- A large push button on the end of a robot's wrist, pressed by students with a thumb, often without looking.
- Datum: the face of the circuit board below it, and the button's axis.
- On the axis stands a switch 5.35 mm high, which clicks at 5 N.
- A rigid ring surrounds the button. Its hole is 48.2 mm across at the lower edge, widening to 48.4 at 6.9 above the board. From there a metal trim ring, glued into it, carries the 48.4 hole on to 7.7.
- The ring's lower edge stands 1.5 above the board and covers diameters from 48.2 to 51.4.
- The ring is screwed down after the button is laid in.
- Water must not pass between button and ring (IP54).
- 1,000 a year.

It has to move, seal and stay in place, and one silicone moulding does all three.

A foot flange, 52 mm across and 2 thick, lies on the board under the ring's edge. The edge stands only 1.5 up, so it nips the flange by 0.5, which both holds the button and seals it.

The body is 48 mm across at the flange and 47.8 at the top, so it runs free in the ring. The wall is 2 mm and the roof 1.5, thin enough to give under a thumb. A 6 mm nub under the roof ends 5.35 above the board, right on the switch, so there is no dead travel.

A 12 mm disc, raised by 0.8, marks the centre for a thumb. The hollow opens downward with draft, so the core pulls straight out.

The model, in OpenSCAD:

```openscad
// Cap button. Z is its axis, and the circuit board's face lies at z = 70.6 (LIGHT_BOARD_TOP).

$fn = 192;

BOARD_T = 1.6;
LIGHT_TOP = 78;
BUTTON_R = 24;
DECK = 66;
SPACER = 3;
SWITCH_H = 5.35;
LIGHT_BOARD_TOP = DECK + SPACER + BOARD_T;

ARC_STEPS = 12;

function xy(p) = [p.x, p.y];
function unit(v) = v / norm(v);

// The arc of radius r that rounds the corner between the points back and on.
function arc(back, corner, on, r) =
    let (
        u = unit(back - corner),
        v = unit(on - corner),
        half = acos(u * v) / 2,
        centre = corner + unit(u + v) * r / sin(half),
        start = corner + u * r / tan(half) - centre,
        sweep = sign(u.y * v.x - u.x * v.y) * (180 - 2 * half)
    )
    [for (i = [0 : ARC_STEPS])
        let (a = sweep * i / ARC_STEPS)
        centre + [start.x * cos(a) - start.y * sin(a), start.x * sin(a) + start.y * cos(a)]];

// A closed outline. A point's third number is the radius of that corner.
function outline(points) =
    let (n = len(points))
    [for (k = [0 : n - 1])
        each len(points[k]) == 2
            ? [points[k]]
            : arc(xy(points[(k + n - 1) % n]), xy(points[k]), xy(points[(k + 1) % n]), points[k][2])];

// Half section (radius, z)
BUTTON_OUTSIDE = [
    [BUTTON_R + 2, LIGHT_BOARD_TOP],
    [BUTTON_R + 1.9, LIGHT_BOARD_TOP + 2],
    [BUTTON_R, LIGHT_BOARD_TOP + 2],
    [BUTTON_R - 0.1, LIGHT_TOP, 0.8],
    [6, LIGHT_TOP],
    [5.5, LIGHT_TOP + 0.8, 0.5],
    [0, LIGHT_TOP + 0.8]
];
BUTTON_INSIDE = [
    [0, LIGHT_BOARD_TOP + SWITCH_H],
    [3, LIGHT_BOARD_TOP + SWITCH_H],
    [3.5, LIGHT_TOP - 1.5],
    [BUTTON_R - 2.1, LIGHT_TOP - 1.5, 0.5],
    [BUTTON_R - 2, LIGHT_BOARD_TOP]
];
section = concat(BUTTON_OUTSIDE, BUTTON_INSIDE);

rotate_extrude()
    polygon(outline(section));
```
